This plate carries the front bearings of a two-stage belt drive and fixes the drive to a measuring machine. We need 450 a year. Datum: output shaft axis, on the face that lies against the machine.

- Bearings, entering from that face: 6001 (12 x 28 x 8) at 0,0 and 608 (8 x 22 x 7) at x -61.2. Their spacing must match that in the drive's back plate.
- Four posts, 10 mm with 8 mm spigots 2 long, at x 30 and -88, y ±29. M5 screws come through them and reach 9 mm past the face.
- Three M5 screws into the machine at x 15, -35 and -85, y -74. The machine's surface starts between y -45 and -69, depending on the axis; the rest overhangs.
- A belt roller on an M5 screw at x -43, y -12, adjustable 6 mm along y.

The output belt pulls 330 N along x, 29 mm in front of the datum face. Its pulley starts 11 mm from that face. Dry, indoors.

The bearing spacing matters most, so both seats and the four spigot holes are machined from the same face. The plate is milled from 6061-T6.

It is 10 mm thick: 8 for the larger bearing and 2 for the shoulder behind it, which leaves 1 mm to the pulley. The seats are 0.02 under the bearings' size, for a press fit. The shoulder holes, 24 and 19 mm, keep clear of the inner rings.

The post holes are tapped M5 right through, so the screws get 6.7 mm of thread beyond the spigot seats and need no nuts. The roller has a 5.5 mm slot with 6 mm of travel.

One side runs out to y -80 as a solid foot for the machine screws. The belt's pull turns the plate about them with 330 N x 74 mm = 24 N m. Over the 100 mm between the end screws that is 244 N each. Square to it comes each screw's third of the pull itself, 110 N, which makes 268 N. Clamped M5 screws hold that by friction.

The model, in build123d:

```python
"""Drive front plate. z = 0 is the face toward the pulley; the datum face, against the machine, is z = -10."""

from collections import namedtuple
from itertools import product as every
from build123d import *

PX, PY, PZ = Vector(1, 0, 0), Vector(0, 1, 0), Vector(0, 0, 1)
CUT = Mode.SUBTRACT


def grid(xs, ys, zs):
    """All points with these coordinates; each is one number or several."""
    return [Vector(*p) for p in every(*(v if isinstance(v, (tuple, list)) else (v,) for v in (xs, ys, zs)))]


def frame(origin, z=PZ, x=None):
    return Location(Plane(Vector(origin), x or (PY if abs(z.X) > 0.9 else PX), z))


CLEAR = {3: 3.4, 4: 4.5, 5: 5.5, 6: 6.6, 8: 9, 10: 11}
PLATE_T = 10
DRIVE_HALF = 35
STAGE = 61.2
DRIVE_NOSE = 38
FRONT_PLATE_END = -96
EAR_Y, EAR_EDGE, EAR_X = -74, -80, (15, -35, -85)
POSTS = [(30, -29), (30, 29), (-88, -29), (-88, 29)]
SPIGOT = 8
SPIGOT_L = 2
SEAT_TIGHT = 0.02  # N7 seats
Bearing = namedtuple("Bearing", "bore ring outside width shoulder")
SMALL_BEARING, LARGE_BEARING = Bearing(8, 12.5, 22, 7, 19), Bearing(12, 17.1, 28, 8, 24)
ROLLER = Vector(-43, -12, 0)
ROLLER_TRAVEL = 6


def outline(corners):
    """A face through corners (u, v) or (u, v, radius)."""
    with BuildSketch() as sketch:
        Polygon(*[c[:2] for c in corners], align=None)
        for u, v, *radius in corners:
            if radius and radius[0]:
                fillet(sketch.vertices().sort_by_distance((u, v, 0))[0], radius[0])
    return sketch.sketch


SKETCH_PLANES = {"X": (Plane.YZ, PX), "Y": (Plane.XZ, PY), "Z": (Plane.XY, PZ)}


def prism(axis, sketch, span, mode=Mode.ADD):
    """Extrudes a sketch along X (drawn in y, z), Y (x, z) or Z (x, y) between two coordinates."""
    plane, way = SKETCH_PLANES[axis]
    extrude(Pos(way * min(span)) * (plane * sketch), abs(span[1] - span[0]), way, mode=mode)


def boss(points, way, d, length, mode=Mode.ADD):
    with Locations(*[frame(p, way) for p in points]):
        Cylinder(d / 2, length, align=(Align.CENTER, Align.CENTER, Align.MIN), mode=mode)


def drill(points, way, d, depth):
    """Holes from these points; threads are drawn at their major diameter."""
    boss(points, way, d, depth, CUT)


def countersink(points, way, d):
    with Locations(*[frame(p, way) for p in points]):
        Cone(d / 2, 0, d / 2, align=(Align.CENTER, Align.CENTER, Align.MIN), mode=CUT)


def shifted(points, by):
    return [Vector(p) + by for p in points]


def bearing_seats(face, way):
    for x, bearing in ((0, LARGE_BEARING), (-STAGE, SMALL_BEARING)):
        drill([(x, 0, face)], way, bearing.outside - SEAT_TIGHT, bearing.width)
        drill([(x, 0, face)], way, bearing.shoulder, PLATE_T)
        countersink([(x, 0, face)], way, bearing.outside + 1)
    drill(shifted(POSTS, PZ * face), way, SPIGOT, SPIGOT_L + 0.3)  # the posts' spigots keep both plates' seats in line


def plate_slots(points, travel, width, angle=0):
    with BuildSketch() as slots:
        with Locations(*points):
            SlotCenterToCenter(travel, width, rotation=angle)
    prism("Z", slots.sketch, (-PLATE_T, 0), CUT)


h = DRIVE_HALF
with BuildPart() as plate:
    prism("Z", outline([(DRIVE_NOSE, h, 5), (FRONT_PLATE_END, h, 5), (FRONT_PLATE_END, EAR_EDGE, 5), (EAR_X[0] + 10, EAR_EDGE, 5), (DRIVE_NOSE, -h, 10)]), (-PLATE_T, 0))
    bearing_seats(-PLATE_T, PZ)
    drill(POSTS, -PZ, 5, PLATE_T)
    drill(grid(EAR_X, EAR_Y, 0), -PZ, CLEAR[5], PLATE_T)
    plate_slots([ROLLER], ROLLER_TRAVEL, CLEAR[5], 90)

result = plate.part
```
